Carries steering winches, sensors and batteries ahead of an aircraft's front bulkhead. 20 a year, low mass.

Measured ahead of the bulkhead, from the centre plane, and below an equipment shelf that rests on this part:

- Posts behind the bulkhead take M6 bolts 311 mm out on both sides, 20, 60, 100 and 140 down.
- Winches stand 180 down, centred 117 ahead, 60 right, and 252 ahead, 60 left. M6 feet: ±36 along, ±50 across. Motors reach 266 out.
- Their lines pull up with 2.2 kN each, 65 and 202 ahead.
- A 10 x 74 mm tie crosses 35 ahead, its middle 96 down; upright bars begin 302 out.
- Altimeter (132 ahead, 150 left) and camera (102 ahead, 190 right) hang beneath: M4, ±20 along. Their leads come down through a 20 mm grommet hole, 52 ahead, 60 left.
- Battery tray, 570 wide: 4 mm rivets 402 ahead, 52 and 118 down.
- Shelf ledges: 4 mm rivets 92, 192, 288, 388 ahead, 15 down.

Deep sides turn the winches' pull into the bulkhead, so the tray is a folded trough. It is 5052-H32, cut by laser and folded. The walls stand 290 mm out, between the motors and the upright bars, and rise 185 mm to carry the shelf.

Each wall's rear edge folds outward into a tab for four M6 bolts. The lines give 2.2 x 0.065 + 2.2 x 0.202 = 0.59 kN m, and the left side takes 55%: 1.35 kN on its lowest bolt. At 23.5 mm from the wall, over a strip of 35 mm (15 below this bolt, 20 above), that would bend a 5 mm tab to about 218 MPa, past the yield of 193. So the tab ends 25 mm below the bolt. Over 45 mm it bears about 170 MPa, still near the yield, so it is to be tested. A 3 mm tab would reach about 450 even so. So the whole tray is 5 mm, with bends of 7.5 mm inside radius.

The floor alone would be too weak. It would carry both pulls across to the walls, 2.2 kN to each: the lines pull 228 mm from the walls, so between them it would bear 2.2 x 0.228 = 0.50 kN m, or about 300 MPa over its 400 mm, past the yield of 193. The corners ease this, but the rear line pulls near the floor's edge, where only part of the floor helps. So two 25 x 25 x 3 mm tubes of 6061-T6, 550 mm long, lie across the top of the floor, 26 and 185 mm ahead of the bulkhead, with an M6 bolt through each end, 20 mm from the wall. They bear the pulls at up to 200 MPa, under their yield of 275.

The tie passes through slots of 17 x 84 mm. Three 80 mm holes lighten each wall. The winch screws come from below.

The model below is the folded sheet alone, with the holes for the tubes' bolts.

The part in CadQuery (millimetres):

```python
"""Nose tray. X points ahead, y left, z up; the bulkhead's front face lies at x = 828, the shelf's underside at z = 930."""

import math
import cadquery as cq

BOTH = (1, -1)
RIVET_HOLE = {4: 4.1, 5: 5.1}
CLEAR = {3: 3.4, 4: 4.5, 5: 5.5, 6: 6.6, 8: 9, 10: 11}
END_X, END_T = 825, 3  # the front bulkhead's rear face, and its thickness
WALL_X = END_X + END_T
LEG_X = 863
STRUT_TOP_Z = 834
TIE_T = 10
TIE_H = 74
TRAY_Z, TRAY_Y, TRAY_X, TRAY_T, TRAY_BEND = 745, 290, 1240, 5, 7.5
TRAY_TOP = TRAY_Z + TRAY_T
TRAY_POST_Y = 311
TRAY_BOLT_Z = (790, 830, 870, 910)
SHELF_Z, SHELF_T = 932, 2
SHELF_SEAT = SHELF_Z - SHELF_T
SHELF_LEDGE_X = 1068
SHELF_RIVETS = (-148, -48, 48, 148)
WINCH_X = (945, 1080)
LINE_Y = 60
WINCH_GAP = 42
WINCH_CHEEK_T = 16
WINCH_FEET = 36
BATTERY_RIVET_Z = (812, 878)
ALTIMETER, CAMERA = (960, 150), (930, -190)
UNIT_SCREW = 20  # the altimeter and the camera each have two M4 holes this far from their middle
SENSOR_HOLE = (880, 60)
SMALL_GROMMET_HOLE = 20
TUBE_X, TUBE_BOLT_Y = (854, 1013), 265  # two 25 x 25 x 3 tubes stiffen the floor from above, with an M6 bolt through each end


def winch_feet():
    return [
        (x + a * WINCH_FEET, -s * LINE_Y + b * (WINCH_GAP + WINCH_CHEEK_T / 2))
        for x, s in zip(WINCH_X, BOTH)
        for a in BOTH
        for b in BOTH
    ]


def sensor_screws():
    return [(x + s * UNIT_SCREW, y) for x, y in (ALTIMETER, CAMERA) for s in BOTH]


def make_channel():
    """The floor and the two side walls."""
    start = WALL_X + TRAY_T + TRAY_BEND
    outside = (
        cq.Workplane("XY", origin=(start, 0, TRAY_Z))
        .box(TRAY_X - start, 2 * TRAY_Y, SHELF_SEAT - TRAY_Z, centered=(False, True, False))
        .edges("|X and <Z")
        .fillet(TRAY_BEND + TRAY_T)
    )
    inside = (
        cq.Workplane("XY", origin=(start, 0, TRAY_TOP))
        .box(TRAY_X - start, 2 * (TRAY_Y - TRAY_T), SHELF_SEAT - TRAY_TOP, centered=(False, True, False))
        .edges("|X and <Z")
        .fillet(TRAY_BEND)
    )
    return outside.cut(inside)


def make_front_flange():
    """The left wall's flange, which is bolted to the bulkhead."""
    t, r = TRAY_T, TRAY_BEND
    y = TRAY_Y - t
    u, v = WALL_X + t + r, y + t + r  # the middle of the bend
    k = math.sqrt(0.5)
    return (
        cq.Workplane("XY", origin=(0, 0, TRAY_Z + 20))
        .moveTo(u, y)
        .threePointArc((u - k * (r + t), v - k * (r + t)), (WALL_X, v))
        .lineTo(WALL_X, y + 37)  # ends 25 below the lowest bolt
        .lineTo(WALL_X + t, y + 37)
        .lineTo(WALL_X + t, v)
        .threePointArc((u - k * r, v - k * r), (u, y + t))
        .close()
        .extrude(SHELF_SEAT - TRAY_Z - 20)
    )


def make_nose_tray():
    flange = make_front_flange()
    tray = make_channel().union(flange).union(flange.mirror("XZ"))

    tie_slot = (
        cq.Workplane("XY", origin=(LEG_X, 0, STRUT_TOP_Z))
        .box(TIE_T + 7, 2 * (TRAY_Y + TRAY_T), TIE_H + 10)
        .edges("|Y")
        .fillet(4.5)
    )
    wall_holes = (
        cq.Workplane("XZ")
        .pushPoints([(x, 826) for x in (960, 1070, 1175)])
        .circle(80 / 2)
        .pushPoints(
            [(SHELF_LEDGE_X + x, SHELF_SEAT - 15) for x in SHELF_RIVETS]
            + [(TRAY_X - 10, z) for z in BATTERY_RIVET_Z]
        )
        .circle(RIVET_HOLE[4] / 2)
        .extrude(TRAY_Y + TRAY_T, both=True)
    )
    post_holes = (
        cq.Workplane("YZ", origin=(WALL_X, 0, 0))
        .pushPoints([(s * TRAY_POST_Y, z) for s in BOTH for z in TRAY_BOLT_Z])
        .circle(CLEAR[6] / 2)
        .extrude(TRAY_T + 1, both=True)
    )
    floor_holes = (
        cq.Workplane("XY", origin=(0, 0, TRAY_Z))
        .pushPoints(winch_feet() + [(x, s * TUBE_BOLT_Y) for x in TUBE_X for s in BOTH])
        .circle(CLEAR[6] / 2)
        .pushPoints(sensor_screws())
        .circle(CLEAR[4] / 2)
        .pushPoints([SENSOR_HOLE])
        .circle(SMALL_GROMMET_HOLE / 2)
        .extrude(12, both=True)
    )
    return tray.cut(tie_slot).cut(wall_holes).cut(post_holes).cut(floor_holes)


result = make_nose_tray()
```
